If somebody trips over a charging cable, a small strap in the connector's handle must hold the 17 mm rubber jacket against 250 N along its axis, so that no contact is pulled. Two bosses, 6 mm across, stand 12.8 either side of the cable's axis with their tops 3 mm below it, and take 2.9 x 13 screws; a rib with a 7.7 radius supports the jacket from the other side, and the handle's opposite wall lies about 16 mm above the axis. The handle lives outdoors, and 4,000 are built a year.

Rubber is held better by biting into it than by a wide, smooth band. The strap is therefore a narrow bridge, 4.4 wide, with an arch of 7.7 radius that presses 0.8 into the jacket, like the rib opposite.

Its feet are 5 high and as wide as the bosses, 6 mm. They stand on the bosses when the screws are tight, so the bite is set by the shape and not by the fitter's torque. Two 3.2 holes clear the screws.

The crown over the arch is 2.5 thick and ends 10.2 above the cable's axis, well clear of the opposite wall; its corners are cut by 5 mm. Glass-filled nylon holds the arch's shape under steady pressure from the rubber. One degree of draft and an arch open below let it leave a plain two-part mould. The 250 N hold depends on the jacket's rubber, so it needs a pull test.

The part in FreeCAD (millimetres):

```python
"""Cable clamp. A bridge that bites into the jacket; its feet stand on z = 0, the cable runs along x."""

import math

import FreeCAD as App
import Part
from FreeCAD import Vector

M3_CLEAR = 3.2
BOSS_D = 6
SHELL_WALL = 2.5
CLAMP_Y = 12.8
CLAMP_W = 4.4
CLAMP_T = 3
CLAMP_FOOT = 5
CLAMP_R = 7.7
DRAFT = math.tan(math.radians(1))


def holes(shape, deep, *groups):
    """Through holes in a wall, each group a diameter and its places."""
    for d, places in groups:
        for x, y in places:
            shape = shape.cut(Part.makeCylinder(d / 2, deep, Vector(x, y, 0)))
    return shape


def frustum(x, y, top_x, top_y, height):
    """Block centred on the z axis, x by y at z = 0 and top_x by top_y at the top."""
    wedge = Part.makeWedge(-x / 2, 0, -y / 2, -top_y / 2, -top_x / 2,
                           x / 2, height, y / 2, top_y / 2, top_x / 2)
    return wedge.rotated(Vector(0, 0, 0), Vector(1, 0, 0), 90)


def clamp_arch():
    top = CLAMP_T + 1
    foot_y = CLAMP_R + 0.2
    top_y = foot_y - top / math.tan(math.radians(88))
    arc_y = math.sqrt(CLAMP_R**2 - (top - CLAMP_T)**2)
    x = -BOSS_D
    arc = Part.Arc(Vector(x, arc_y, top),
                   Vector(x, 0, CLAMP_T + CLAMP_R),
                   Vector(x, -arc_y, top)).toShape()
    sides = Part.makePolygon([
        Vector(x, -arc_y, top),
        Vector(x, -top_y, top),
        Vector(x, -foot_y, 0),
        Vector(x, foot_y, 0),
        Vector(x, top_y, top),
        Vector(x, arc_y, top),
    ])
    profile = Part.Wire([arc] + sides.Edges)
    return Part.Face(profile).extrude(Vector(2 * BOSS_D, 0, 0))


# Feet: a drafted slot, a straight middle with a half cone at each end
foot_r = BOSS_D / 2
foot_top_r = foot_r - CLAMP_FOOT * DRAFT
middle = frustum(BOSS_D, 2 * CLAMP_Y, 2 * foot_top_r, 2 * CLAMP_Y, CLAMP_FOOT)
end = Part.makeCone(foot_r, foot_top_r, CLAMP_FOOT, Vector(0, CLAMP_Y, 0), Vector(0, 0, 1), 180)
other_end = end.rotated(Vector(0, 0, 0), Vector(0, 0, 1), 180)
feet = middle.fuse(end).fuse(other_end).removeSplitter()

# Bridge, with its two top edges along x chamfered
height = CLAMP_T + CLAMP_R + SHELL_WALL
length = 2 * CLAMP_R + 3.6
inset = height * DRAFT
bridge = frustum(CLAMP_W, length, CLAMP_W - 2 * inset, length - 2 * inset, height)
top_edges = [e for e in bridge.Edges
             if e.CenterOfMass.z > height - 0.01 and abs(e.CenterOfMass.y) > 1]
bridge = bridge.makeChamfer(5, top_edges)

clamp = feet.fuse(bridge).removeSplitter()
clamp = clamp.cut(clamp_arch())
clamp = holes(clamp, CLAMP_FOOT, (M3_CLEAR, [(0, -CLAMP_Y), (0, CLAMP_Y)]))

result = clamp.removeSplitter()
Part.show(result)
```
